A brazed plate cooler in a helium compressor has two helium and two water connections for copper tube. One piece should suit all four; that makes 8,000 a year.

Measured from the outer face of the cooler's cover:

- Cover: stainless steel 316, 2.28 mm thick, with a 16 mm hole at each connection.
- Tube: 12.7 mm outside, 10.7 mm inside. It comes in square to the cover, ends 10 mm out and needs 8 mm of overlap for brazing. It is fitted after the cooler is finished.
- Helium side: up to 29.6 bar, gas near 70 °C.
- Water side: up to 30 °C at the inlet, 6.9 bar, 10.4 L/min, without a narrower place than the tube.

Water runs through two of these pieces for years, and all four must be joined to a stainless cover. I make them of the same 316: it resists the water, and it can be copper-brazed in the furnace together with the cooler. The copper tubes follow later with silver braze, which melts far below the copper and so leaves the first joints alone.

The tube's end sets the length: 10 mm to the socket's floor and 8 mm of socket make 18. The socket is 12.8 mm wide, which leaves 0.1 mm for the braze. Below it the bore is 11 mm, a little more than the tube's, so water passes at 173 cm³/s / 95 mm² = 1.8 m/s.

A spigot of 15.9 mm, 2 mm long, centres the piece in the cover's hole. The body is 19.05 mm in diameter, so a shoulder 1.5 mm wide rests on the cover and takes the braze. Every surface is round, and the piece is turned from bar.

CAD program (build123d, mm):

```python
"""Large stub."""

from math import radians, sin, tan
from build123d import *

SLIP = 0.1  # in sockets and laps that are brazed or welded
BOSS_L = 15
SOCKET = 8
COOLER_STUB = 18
STUB_D = 19.05
STUB_HOLE = 16
GAS_D = 12.7


def rounded_line(points, radii, closed=False):
    """Lines through the points, with an arc of the given radius at each corner."""
    spans = []
    for k, (b, radius) in enumerate(zip(points, radii)):
        if not radius:
            spans.append((b, None, b))
            continue
        u, v = (points[k - 1] - b).normalized(), (points[(k + 1) % len(points)] - b).normalized()
        half = radians(u.get_angle(v)) / 2
        spans.append((b + u * (radius / tan(half)), b + (u + v).normalized() * (radius / sin(half) - radius), b + v * (radius / tan(half))))
    edges = []
    for span, following in zip(spans, spans[1:] + spans[:closed]):
        if span[1] is not None:
            edges.append(Edge.make_three_point_arc(*span))
        edges.append(Edge.make_line(span[2], following[0]))
    return Wire(edges)


def outline(points):
    """A sketch from its corners, (u, v) or (u, v, radius)."""
    return Face(rounded_line([Vector(*p[:2]) for p in points], [p[2] if len(p) > 2 else 0 for p in points], closed=True))


def turned(profile, mode=Mode.ADD):
    """Revolves corners (diameter, z) or (diameter, z, radius) about z."""
    revolve(Plane.XZ * outline([(p[0] / 2, *p[1:]) for p in profile]), Axis.Z, mode=mode)


def socket(tube, mouth=BOSS_L):
    return [(tube + SLIP, mouth), (tube + SLIP, mouth - SOCKET), (round(tube - 2), mouth - SOCKET)]


tube = GAS_D

with BuildPart() as stub:
    turned([(STUB_HOLE - SLIP, -2), (STUB_HOLE - SLIP, 0), (STUB_D, 0), (STUB_D, COOLER_STUB), *socket(tube, COOLER_STUB), (round(tube - 2), -2)])

result = stub.part
```
